Where a motor's coils leave the stator they cross coils of other phases. This insulation parts the two layers at each end of the stack.

- Winding: 200 V between phases, class F.
- The inner layer ends at 61.45 mm radius. The outer begins at 62.15 mm, and leans outward only from 6 mm beyond the stack.
- Coil sides run from the stack's face to 26 mm beyond it, where they join in a nose.
- Slot liners stand 3 mm out of the stack.
- Slot insulation reaches 5.5 mm out of every third of the 36 slots, at up to 61.75 mm radius, and has to be overlapped.
- It goes in with the coils and is varnished there; 6,000 a year.

The layers cross all the way round, so one continuous band serves better than separate pieces between coil groups. It is a strip of 0.25 mm class F polyester laminate, cut to length and laid round to a ring with its ends lapped. No forming tool is needed.

Its inner radius is 61.85 mm, just outside the slot insulation and inside the outer coils. The width is 22 mm. Set 3.2 mm from the stack, it clears the liners, laps the slot insulation by 2.3 mm and ends at 25.2 mm. That is just short of the nose, where the two layers join and a band could not pass.

The lap is 0.5 mm thick, and between the slot insulation and the outer coils only 0.4 mm is free. So the lap has to lie between two pieces of slot insulation, where the layers leave 0.7 mm. The pieces stand about 27 mm apart, and a lap of 15 mm fits.

CAD program (build123d, mm):

```python
"""Phase band. It lies between the two layers of the end turns, where the phases cross.

It is drawn as a closed ring, without its lap. z = 0 is the end next to the stack, 3.2 mm from the stack's face.
"""

from build123d import *

LINER_T, LINER_OUT = 0.25, 3  # liners, wedges, separators and phase bands are cut from one class F polyester laminate
PHASE_BAND_R = 61.85
COIL_STRAIGHT = 6
COIL_SLANT = 20
PHASE_BAND_W = COIL_STRAIGHT + COIL_SLANT - LINER_OUT - 1
bore = 2 * PHASE_BAND_R
outside = 2 * (PHASE_BAND_R + LINER_T)
width = PHASE_BAND_W

with BuildPart() as ring:
    with BuildSketch():
        Circle(outside / 2)
        Circle(bore / 2, mode=Mode.SUBTRACT)
    extrude(amount=width)

result = ring.part
```
